A tracked robot's hull is a closed box, and this is its long side wall, left and right: 120 a year. Sizes in mm, x forward and z up from the floor under the middle axle.

- Three bearing housings with 52 pilots sit at z 142: one at x 0, and one at each end that slides from 299.5 to 304.5 to tension a chain pulling 1.8 kN. Four M6 screws each, at 45° on 74 circles about x 0 and ±302.
- Belly (underside at z 80, bent up at both ends) and bulkheads close the box from x −385 to 360, watertight.
- The deck lies on top at z 218, held by eight M4 screws 85 apart from x −262.
- An arm's rail is tied down by an M8 bolt at x −422, z 241, which pulls up with 2 kN.
- A latch needs two M4 threads at x 345.5, z 174 and 208.
- Rain, mud, stair edges.

The wall must hold three axles in line, make a tight box and carry a rail bolt that lies 37 mm behind it. I choose 8 mm 5052-H32 plate: it welds well, gives the M6 housing screws 8 mm of thread, and leaves 2 mm on each side of the M4 threads in its top edge.

The outline is laser-cut. Screw holes and threads are made in a jig after welding, because the heat would move them. The powder coat follows, with the fits masked.

The middle housing gets a round 52.2 hole. The end ones get slots of the same width, 5 longer, for the chain's take-up.

The rail's lug is part of the plate, so no weld carries the uplift. At its root it is at least 68 high: 2,000 N × 37 mm / 6,160 mm³ = 12 MPa.

All cross holes go straight through and the edge threads lie on the mid-plane, so one piece serves left and right.

CAD program (build123d, mm):

```python
"""Hull side. Both sides are one piece, drawn about its middle plane. The lug at the rear ties the rail, and the shoulder on it, down."""

from math import acos, cos, radians, sin, tan
from build123d import *

TYRE_R = 125
AXLE_PITCH = 300
BELT_T = 6
LUG_H = 11
AXLE_Z = TYRE_R + BELT_T + LUG_H
AXLE_XS = (-AXLE_PITCH, 0, AXLE_PITCH)
HOUSING_PCD = 74
HOUSING_PILOT = 52
TAKE_UP, TAKE_UP_SHIFT = 5, 2  # an end axle slides 0.5 in and 4.5 out to tension its chain
HULL_REAR = -385
HULL_FRONT = 360
WALL = 8
BELLY_Z = 80
CHIN_Z = 89
STERN_Z = 107
HULL_TOP = 218
DECK_T = 4
DECK_Z = HULL_TOP + DECK_T
RAIL = 38
RAIL_REAR = -405
RAIL_Z = DECK_Z + RAIL / 2
X, Y, Z = Vector(1, 0, 0), Vector(0, 1, 0), Vector(0, 0, 1)
CUT = Mode.SUBTRACT
PITCH = {2: 0.4, 3: 0.5, 4: 0.7, 5: 0.8, 6: 1.0, 8: 1.25, 12: 1.5, 16: 1.5, 30: 1.0}
CLEAR = {2: 2.4, 3: 3.4, 4: 4.5, 5: 5.5, 6: 6.6, 8: 9.0}


def polar(r, angle, centre=(0, 0)):
    return centre[0] + r * cos(radians(angle)), centre[1] + r * sin(radians(angle))


def bolt_circle(d, count, first=45, centre=(0, 0)):
    return [polar(d / 2, first + 360 * k / count, centre) for k in range(count)]


def grid(us, vs):
    return [(u, v) for u in us for v in vs]


def across(axis):
    """The sketch plane square to an axis: (y, z) for X, (x, z) for Y, (x, y) for Z."""
    return Plane.YZ if axis == X else Plane.XZ if axis == Y else Plane.XY


def on(axis, level, spots=((0, 0),)):
    return [across(axis).from_local_coords(spot) + axis * level for spot in spots]


def facing(point, way):
    """A place at a point, with its z along way."""
    return Plane(point, x_dir=Y if abs(way.X) > 0.9 else X, z_dir=way).location


def outline(*corners):
    """A face through corners (u, v), rounded where a radius follows: (u, v, r)."""
    points, ends, edges = [Vector(*c[:2]) for c in corners], [], []
    for k, (corner, p) in enumerate(zip(corners, points)):
        if len(corner) < 3 or not corner[2]:
            ends.append((p, p))
            continue
        back, ahead = (points[k - 1] - p).normalized(), (points[(k + 1) % len(points)] - p).normalized()
        half, r = acos(back.dot(ahead)) / 2, corner[2]
        ends.append((p + back * (r / tan(half)), p + ahead * (r / tan(half))))
        edges.append(Edge.make_three_point_arc(ends[-1][0], p + (back + ahead).normalized() * (r / sin(half) - r), ends[-1][1]))
    edges += [Edge.make_line(a[1], b[0]) for a, b in zip(ends, ends[1:] + ends[:1]) if (a[1] - b[0]).length > 1e-6]
    face = Face(Wire(edges))
    return face if face.normal_at().Z > 0 else -face


def disc(d, centre=(0, 0)):
    return Pos(*centre) * Face(Wire.make_circle(d / 2))


def slot(a, b, width):
    with BuildSketch() as sketch:
        SlotCenterPoint(((a[0] + b[0]) / 2, (a[1] + b[1]) / 2), b, width)
    return sketch.face()


def pad(axis, start, end, *sketches, mode=Mode.ADD):
    """Extrudes sketches along an axis."""
    extrude([Pos(axis * start) * (across(axis) * sketch) for sketch in sketches], amount=end - start, dir=axis, mode=mode)


def pocket(axis, start, end, *sketches):
    pad(axis, start, end, *sketches, mode=CUT)


def bore(points, into, *profile):
    """Holes with a profile of (diameter, depth) corners."""
    corners = [(0, 0), *profile] + [(0, profile[-1][1])] * (profile[-1][0] > 0)
    tool = Solid.revolve(Plane.XZ * outline(*[(d / 2, z) for d, z in corners]), 360, Axis.Z)
    add([facing(point, into) * tool for point in points], mode=CUT)


def drill(points, into, d, depth):
    bore(points, into, (d, 0), (d, depth))


def tap(points, into, size, depth):
    """Blind threads; the core hole goes two pitches deeper."""
    core, end = round(size - PITCH[size], 1), depth + 2 * PITCH[size]
    bore(points, into, (size, 0), (size, depth), (core, depth), (core, end), (0, end + 0.3 * core))


DECK_SCREWS_SIDE = range(-262, 334, 85)
LATCH_Z = 191
LATCH_SCREWS = grid([345.5], (LATCH_Z - 17, LATCH_Z + 17))
RAIL_BOLT = (RAIL_REAR - 17, RAIL_Z)


def housing_holes(x):
    """The middle of a bearing housing's four screws."""
    return x + TAKE_UP_SHIFT * x / AXLE_PITCH, AXLE_Z


half, (lug_x, lug_z) = WALL / 2, RAIL_BOLT
with BuildPart() as side:
    pad(Y, -half, half, outline((lug_x + 14, HULL_TOP, 5), (lug_x + 14, lug_z + 14, 14), (lug_x - 14, lug_z + 14, 14), (lug_x - 14, 205, 20), (HULL_REAR, 150, 20),
                                (HULL_REAR, STERN_Z - 6, 6), (HULL_REAR + 22, BELLY_Z, 10), (HULL_FRONT - 33, BELLY_Z, 10), (HULL_FRONT, CHIN_Z - 5, 3), (HULL_FRONT, HULL_TOP)))
    for x in AXLE_XS:
        middle, reach, d = housing_holes(x), TAKE_UP / 2, HOUSING_PILOT + 0.2
        pocket(Y, -half, half, slot(polar(-reach, 0, middle), polar(reach, 0, middle), d) if x else disc(d, middle))
        drill(on(Y, -half, bolt_circle(HOUSING_PCD, 4, centre=middle)), Y, 6, WALL)
    drill(on(Y, -half, [RAIL_BOLT]), Y, CLEAR[8], WALL)
    drill(on(Y, -half, LATCH_SCREWS), Y, 4, WALL)
    tap(on(Z, HULL_TOP, grid(DECK_SCREWS_SIDE, [0])), -Z, 4, 10)

result = side.part
```
